Two of these uprights carry the deck of a free-standing parts feeder above its base. Each stands between two flat steel plates, 15 mm thick, whose facing surfaces are 685 mm apart and which cover its ends completely. On the upper plate, in line with one of the uprights, stands a 110 mm square hopper post whose walls should be carried straight down. The lower plate leaves a 125 mm square for the foot. Count on 2.5 kN downward on one upright and a 200 N sideways push at its top, in a dry hall. We need 120 a year.

The post above is 110 mm square, so I continue the same section: square tube 110 x 4 in S235, sawn to 685 mm. Its walls then stand under the post's walls, and it leaves 7.5 mm all round for the weld inside the 125 mm square.

Strength isn't the question. The section is about 1,650 mm², and 2.5 kN gives 1.5 MPa. Stiffness matters more: taken as fixed at the foot only, FL³/3EI for 200 N is 0.03 mm at the top.

Both ends are welded to the plates, which closes the tube. Heated air would blow out through the last stretch of weld, so a 5 mm vent goes through one wall, 48 mm above the foot. The tube needs no other machining, and it is painted together with the welded stand.

The model, in CadQuery:

```python
"""Column."""

import cadquery as cq

TUBE, TUBE_WALL, TUBE_CORNER = 110, 4, 8
COLUMN_L = 685
VENT_D, VENT_Z = 5, 48


def tube(length):
    outer = cq.Workplane("XY").rect(TUBE, TUBE).extrude(length).edges("|Z").fillet(TUBE_CORNER)
    inner = (
        cq.Workplane("XY")
        .rect(TUBE - 2 * TUBE_WALL, TUBE - 2 * TUBE_WALL)
        .extrude(length)
        .edges("|Z")
        .fillet(TUBE_CORNER - TUBE_WALL)
    )
    return outer.cut(inner)


vent = cq.Workplane("YZ", origin=(TUBE / 2, 0, VENT_Z)).circle(VENT_D / 2).extrude(-TUBE_WALL)
column = tube(COLUMN_L).cut(vent)

result = column
```
